In the base of a lantern a small gearmotor turns a display drum about the vertical axis. A carrier for it rests on two bosses with M4 threads, 67 mm either side of the axis. The motor hangs below: its 7 mm shaft is on the axis, with a 12 mm collar 3 mm high round its foot. Its case is 50 mm across and centred 13 mm to one side, with M3 ears 29 mm either side of the case's centre. A two-way terminal block, on one M3 screw, and an M4 earth screw also need a place. Within 21 mm of the axis, turning parts pass 3.5 mm above the level of the bosses' tops; farther out they pass 11 mm above it, and none reaches out as far as the bosses. The carrier must lift out through a hexagonal opening, 68 mm from axis to flat, with two corners in line with the bosses. On its way it passes six lugs, one at each flat, which reach in to 61.5 mm from the axis; each is 11 mm wide and centred 9 mm anticlockwise of the flat's middle, seen from above. The motor weighs about 0.1 kg; 10,000 carriers are needed a year.

With so little weight and only 3.5 mm below the turning parts, a flat sheet does the job: galvanised steel, 1.5 mm thick, pierced and blanked in one tool. The zinc also gives the earth screw a bare, conducting face.

The plate is 146 by 36 mm. Its width follows from the motor's ears, 13 mm off the middle line: it leaves 3.3 mm of metal outside their holes, just over two thicknesses, so piercing doesn't bulge the edge. Corners of 16 mm radius bring the plate to 66.4 mm from the axis toward the opening's flats, so it lifts out level. They also clear the nearest lugs, by just over 0.5 mm.

A 14 mm hole clears the shaft's collar by 1 mm all round. The terminal block's hole is 45 mm out on one side and the earth screw's 52 mm out on the other, both beyond the motor's case.

CAD program (OpenSCAD, mm):

```openscad
// Motor plate.

$fn = 96;

CLEAR_3 = 3.4;
CLEAR_4 = 4.5;
BOSS_R = 67;
SHEET = 1.5;
MOTOR_PLATE = [146, 36, 16];  // length, width, corner radius
MOTOR_OFFSET = 13;
MOTOR_EARS = 29;
SHAFT_D = 7;
MOTOR_SCREWS = [[-MOTOR_EARS, -MOTOR_OFFSET], [MOTOR_EARS, -MOTOR_OFFSET]];
EARTH_X = 52;
BLOCK_X = -45;

length = MOTOR_PLATE[0];
width = MOTOR_PLATE[1];
corner_r = MOTOR_PLATE[2];

module holes(points, d) {
    for (p = points)
        translate(p)
            circle(d = d);
}

module plate() {
    linear_extrude(SHEET)
        difference() {
            offset(r = corner_r)
                square([length - 2 * corner_r, width - 2 * corner_r], center = true);
            circle(d = 2 * SHAFT_D);
            holes([for (x = [-BOSS_R, BOSS_R, EARTH_X]) [x, 0]], CLEAR_4);
            holes(concat(MOTOR_SCREWS, [[BLOCK_X, 0]]), CLEAR_3);
        }
}

plate();
```
